- One end of an open toothed belt is clamped on a carriage between a toothed jaw and this part. A long M4 screw, pulling from a second clamp, tensions the belt through it.
- Belt: 25 mm wide, its back 1.75 mm thick above the jaw's top face. Pull up to 335 N.
- Jaw: 25 x 46 mm. Datum is the middle of its top face, x pointing away from the other clamp. It has M3 threads at (8, ±18.5).
- Two M4 screws from the carriage's floor stand at x = -4, y = ±19.5. They lock the clamp, which must still be able to move 4 mm toward the other one.
- Tension screw: axis 9.5 mm above the jaw, along x. Its end reaches 7 mm past this clamp's inner edge.
- Room: a channel 46.4 mm wide, 14.9 mm high above the jaw.
- 600 a year, indoors.

The cap does two jobs: it presses the belt's teeth into the jaw, and it takes the tension screw's pull. Both fit in one piece, milled from 6061-T6 and anodised.

The plate matches the jaw at 25 x 46 mm and is 5 mm thick. A pocket 26 mm wide and 1.7 mm deep lies over the belt. The belt's back is 1.75 mm, so it is squeezed by 0.05 mm when the cap closes on the jaw.

Two countersunk M3 screws join cap and jaw, so they slide as one. The locking screws pass through slots 4.5 mm wide with 5 mm between end centres, which gives the 4 mm of take-up. At its end an M4 head reaches x = 3.5, and the countersinks begin at 4.6, so they never meet.

A lug 8 mm long and 12 mm wide at the inner edge has the M4 thread. It rises to 14 mm, which leaves 2.5 mm of metal over the thread and 0.9 mm of air under the channel's lid.

The model, in build123d:

```python
"""Anchor cap."""

from build123d import *

CLEAR = {3: 3.4, 4: 4.5, 5: 5.5, 8: 9}
SINK_D = 6.72  # ISO 10642 M3
BELT_W = 25
CLAMP_L = 25
CLAMP_W = 46
CLAMP_R = 0.5
CLAMP_SCREW_Y = 19.5
CLAMP_SLOT = (-5, 0)
GRIP_SCREWS = [(8, -18.5), (8, 18.5)]  # they shut the cap on its jaw, so that the two slide as one with the belt's end
CAP_T, CAP_POCKET, CAP_POCKET_W, LUG_L, LUG_W, LUG_H, TENSION_Z = 5, 1.7, BELT_W + 1, 8, 12, 14, 9.5
DOWN = (Align.CENTER, Align.CENTER, Align.MAX)
X = Vector(1, 0, 0)
Z = Vector(0, 0, 1)


def facing(point, way, across=None):
    """The place at point whose z points along way."""
    return Plane(point, x_dir=across, z_dir=way).location


def block(xs, ys, zs, mode=Mode.ADD):
    with Locations((min(xs), min(ys), min(zs))):
        Box(*(abs(b - a) for a, b in (xs, ys, zs)), align=Align.MIN, mode=mode)


def both(width):
    return -width / 2, width / 2


def drilled(points, way, d, depth):
    """Holes into a face that looks along way."""
    with Locations(*(facing(p, way) for p in points)):
        Cylinder(d / 2, depth, align=DOWN, mode=Mode.SUBTRACT)


def countersunk(points, way, d, mouth):
    with Locations(*(facing(p, way) for p in points)):
        Cone(d / 2, mouth / 2, (mouth - d) / 2, align=DOWN, mode=Mode.SUBTRACT)


def clamp_plan():
    """Jaw and cap share their outline and the two slots along which the belt is taken up."""
    with BuildSketch() as plan:
        RectangleRounded(CLAMP_L, CLAMP_W, CLAMP_R)
        with Locations(*((sum(CLAMP_SLOT) / 2, y) for y in both(2 * CLAMP_SCREW_Y))):
            SlotCenterToCenter(CLAMP_SLOT[1] - CLAMP_SLOT[0], CLEAR[4], mode=Mode.SUBTRACT)
    return plan.sketch


hole = 4

with BuildPart() as part:
    extrude(clamp_plan(), CAP_T)
    block(both(CLAMP_L), both(CAP_POCKET_W), (0, CAP_POCKET), Mode.SUBTRACT)
    block((-CLAMP_L / 2, LUG_L - CLAMP_L / 2), both(LUG_W), (CAP_T, LUG_H))
    drilled([(-CLAMP_L / 2, 0, TENSION_Z)], -X, hole, LUG_L)
    screws = [(x, y, CAP_T) for x, y in GRIP_SCREWS]
    drilled(screws, Z, CLEAR[3], CAP_T)
    countersunk(screws, Z, CLEAR[3], SINK_D)

result = part.part
```
